The last shaft of a robot's tool axis: it takes torque from a universal joint above and passes it to the tool flange below, through a bearing in the moving platform.

Zero is the bearing's top, z up. The bearing is 25 mm in bore and 20.6 mm high; its inner ring is 33 mm across. A fixed cap with a 46 mm hole lies from 0 to 4. The joint's yoke sits at 7.4, with two 5 mm dowels on a 26 mm circle, standing out 4.5 mm, and an M6 screw reaching 12 mm down. The flange bears on the ring's underside. It has a 25 mm recess, 3 mm deep, two 4 mm pin holes 17 mm apart, and an M6 screw that reaches up to −11.6.

Torque 36 N m at peak, thrust 5.1 kN either way. Light, please. 300 a year.

It moves with every pick, so I turn it from 7075.

A 25 js6 journal fills the bearing and stands 2.5 mm out below, where it centres the flange and stays 0.5 mm off the floor of its recess. The flange's screw can then clamp the inner ring between flange and spindle.

Above the bearing a 31 mm shoulder touches only the inner ring. After 0.9 mm it widens to a 42 mm head, which clears the cap by 2 mm all round. The head is 6.5 mm thick, so the 5.5 mm dowel holes end 1 mm inside it.

One hole through the middle is tapped M6 for both screws; their tips stay 7 mm apart.

Below, two 4 mm pins are pressed in on a 17 mm circle. At peak each carries 36 / 0.017 = 2.1 kN, which on 4 × 5.5 mm makes 96 N/mm². 7075 bears that easily.

CAD program (CadQuery, mm):

```python
"""Spindle, z up. Here z = 0 lies 7.6 mm below the bearing's top, which is the brief's zero."""

import math
import cadquery as cq

LOWER_CROSS_UP = 50
LEAD_IN, PRESS = 0.5, 0.02  # chamfer on the head's top edge; how much a hole is wider or narrower than its pin
YOKE_BASE = 35
YOKE_DOWEL = 5
YOKE_DOWEL_R = 13
YOKE_DOWEL_DEPTH = 5.5
DOWEL_LEAD_IN = 0.3
SPINDLE_BEARING = (25, 52, 20.6)
BEARING_FLOOR = -13
RING_SHOULDER = 31
BEARING_TOP = BEARING_FLOOR + SPINDLE_BEARING[2]
SPINDLE_HEAD_D, SPINDLE_HEAD_Z, SPINDLE_END = 42, 8.5, -15.5
DRIVE_PIN = 4
DRIVE_PIN_R = 8.5
DRIVE_PIN_SEAT = 5.5


def tan(degrees):
    return math.tan(math.radians(degrees))


def turned(points):
    """A turned piece about z, from its half section (r, z)."""
    return cq.Workplane("XZ").polyline(points).close().revolve(360, (0, 0, 0), (0, 1, 0))


def drilled(d, depth):
    """A blind hole down from z = 0, with the drill's point."""
    return turned([(0, 1), (d / 2, 1), (d / 2, -depth), (0, -depth - d / 2 * tan(31))])


def yoke_dowel_hole(fit=PRESS):
    """A dowel hole of a yoke's joint, down from z = 0, with a chamfered mouth; fit is how much wider it is than the dowel."""
    r = (YOKE_DOWEL + fit) / 2
    mouth = YOKE_DOWEL / 2 + DOWEL_LEAD_IN
    return turned([(0, 0), (mouth, 0), (r, r - mouth), (r, -YOKE_DOWEL_DEPTH), (0, -YOKE_DOWEL_DEPTH)])


SPINDLE_TOP = LOWER_CROSS_UP - YOKE_BASE


def spindle_section():
    seat = SPINDLE_BEARING[0] / 2
    return [(seat - 0.5, SPINDLE_END), (seat, SPINDLE_END + 0.5), (seat, BEARING_TOP), (RING_SHOULDER / 2, BEARING_TOP), (RING_SHOULDER / 2, SPINDLE_HEAD_Z), (SPINDLE_HEAD_D / 2, SPINDLE_HEAD_Z),
            (SPINDLE_HEAD_D / 2, SPINDLE_TOP - LEAD_IN), (SPINDLE_HEAD_D / 2 - LEAD_IN, SPINDLE_TOP)]


spindle = turned([(3, SPINDLE_END), *spindle_section(), (3, SPINDLE_TOP)])  # tapped M6 for the screws of yoke and flange

dowel_hole = yoke_dowel_hole()
pin_hole = drilled(DRIVE_PIN - PRESS, DRIVE_PIN_SEAT + 1).rotate((0, 0, 0), (1, 0, 0), 180)
for side in (1, -1):
    spindle = spindle.cut(dowel_hole.translate((side * YOKE_DOWEL_R, 0, SPINDLE_TOP)))
    spindle = spindle.cut(pin_hole.translate((side * DRIVE_PIN_R, 0, SPINDLE_END)))

result = spindle
```
